- Purpose: stands on a vacuum flange and holds a hot assembly's posts, eight wires and a sliding shaft's guide.
- Datum: centre of the face on the flange; z points away from it.
- Flange: two M3 threads at (0, ±11.5). Two 16 mm port bores open under the part at x = ±18 and must pump out.
- Posts: four, 3 mm, on a 23 mm radius at 45°, standing on the flange. Each has a 2.2 mm groove, 2.1 wide, centred at z = 5.5. Worst load per post: 240 N axial and 11 N sideways.
- Wires: 1.5 mm, at x = ±13.85 and ±22.15, y = ±3.95, at up to 40 V. Ceramic bushes, 2.5 mm with 4 mm collars at z = 13, cover them down to z = 2.2. Below that they are bare and bend.
- Guide: M8 × 1, 10 mm long, 12 mm collar, on the axis.
- Room: a 60 mm bore.
- 1e-10 mbar, 250 °C bake-out; 40 a year.

Posts, wires and guide must share one set of positions, so one turned 304L disk takes them all. It is 57 mm across, 1.5 mm clear of the bore all round, and 13 mm high.

That height gives each post two M2 set screws, at 5.5 and 9.5 mm. The rear one stands in the post's groove, so a 240 N pull doesn't rest on friction alone. The post holes are 3.1 mm.

A slot 14 mm wide and 1.2 mm deep runs right across the underside and pumps out the port bores. Round each wire the underside is opened to 4.5 mm for the bend, which keeps the bare metal 1.5 mm from steel where the bush ends.

A 1 mm boss on top seats the guide's collar, and the M8 thread goes right through. The two M3 heads sink into 6 mm counterbores. The through holes are drilled from the front; the set-screw holes need a jig.

The part in build123d (millimetres):

```python
"""Hub."""

from math import cos, radians, sin
from build123d import *

EDGE = 0.5  # broken edges
PLAY = 0.1
FLOOR = 1.2
PORT_X = 18
PORT_ANGLE = 18
PIN_PITCH = 7.9
HUB_D, HUB_H, BOSS_D, BOSS_H = 57, 13, 14, 1
HUB_SCREW_Y, HUB_COUNTERBORE = 11.5, 6
HUB_HOLE = 3.4
HUB_SCREW_Z = 5
VENT_W = 14
BUSH_THREAD = 8
POST_D, POST_R, POST_SCREWS = 3, 23, (5.5, 9.5)
LEAD_RELIEF_D, LEAD_RELIEF_H = 4.5, 3.7  # under the hub, so that the bare bends stay 1.4 from steel
BEAD_D = 2.5
SHORT_BEAD = 15
BEAD_Z = 1
LEAD_Y = PIN_PITCH / 2
INNER_X, OUTER_X = (PORT_X + k * LEAD_Y / cos(radians(PORT_ANGLE)) for k in (-1, 1))
BARREL_Z = {INNER_X: BEAD_Z + SHORT_BEAD, OUTER_X: BEAD_Z + 2 * SHORT_BEAD}
UP, DOWN = (Align.CENTER, Align.CENTER, Align.MIN), (Align.CENTER, Align.CENTER, Align.MAX)
CUT = Mode.SUBTRACT


def circle_of(r, n, start=0):
    return [(r * cos(radians(start + 360 * k / n)), r * sin(radians(start + 360 * k / n))) for k in range(n)]


def radial(angle, r, z):
    """A place on a round wall, its z pointing outward."""
    return Rot(0, 0, angle) * Pos(r, 0, z) * Rot(0, 90, 0)


POSTS = circle_of(POST_R, 4, 45)
HUB_SCREWS = circle_of(HUB_SCREW_Y, 2, 90)
ROWS = (LEAD_Y, -LEAD_Y)
LEADS = [(side * x, y) for side in (1, -1) for x in BARREL_Z for y in ROWS]
POST_SCREW_PLACES = [radial(45 + 90 * k, HUB_D / 2, z) for k in range(4) for z in POST_SCREWS]


def section(*corners):
    """The half section of a round piece, from (diameter, z) corners."""
    return Face(Wire.make_polygon([(d / 2, 0, z) for d, z in corners]))


def rim(d, z0, z1, edge=EDGE):
    """An outside diameter from z0 to z1 with both edges broken."""
    step = edge if z1 > z0 else -edge
    return [(d - 2 * edge, z0), (d, z0 + step), (d, z1 - step), (d - 2 * edge, z1)]


def holes(d, places):
    with Locations(*places):
        Cylinder(d / 2, 400, mode=CUT)


with BuildPart() as hub:
    revolve(section((BUSH_THREAD, 0), *rim(HUB_D, 0, HUB_H), (BOSS_D, HUB_H), (BOSS_D, HUB_H + BOSS_H),
                    (BUSH_THREAD, HUB_H + BOSS_H)), Axis.Z)
    Box(HUB_D, VENT_W, FLOOR, align=UP, mode=CUT)
    holes(POST_D + PLAY, POSTS)
    holes(BEAD_D + PLAY, LEADS)
    with Locations(*LEADS):
        Cylinder(LEAD_RELIEF_D / 2, LEAD_RELIEF_H, align=UP, mode=CUT)
    with Locations(*[(x, y, HUB_H) for x, y in HUB_SCREWS]):
        CounterBoreHole(HUB_HOLE / 2, HUB_COUNTERBORE / 2, HUB_H - HUB_SCREW_Z)
    with Locations(*POST_SCREW_PLACES):
        Cylinder(2 / 2, HUB_D / 2 - POST_R, align=DOWN, mode=CUT)

result = hub.part
```
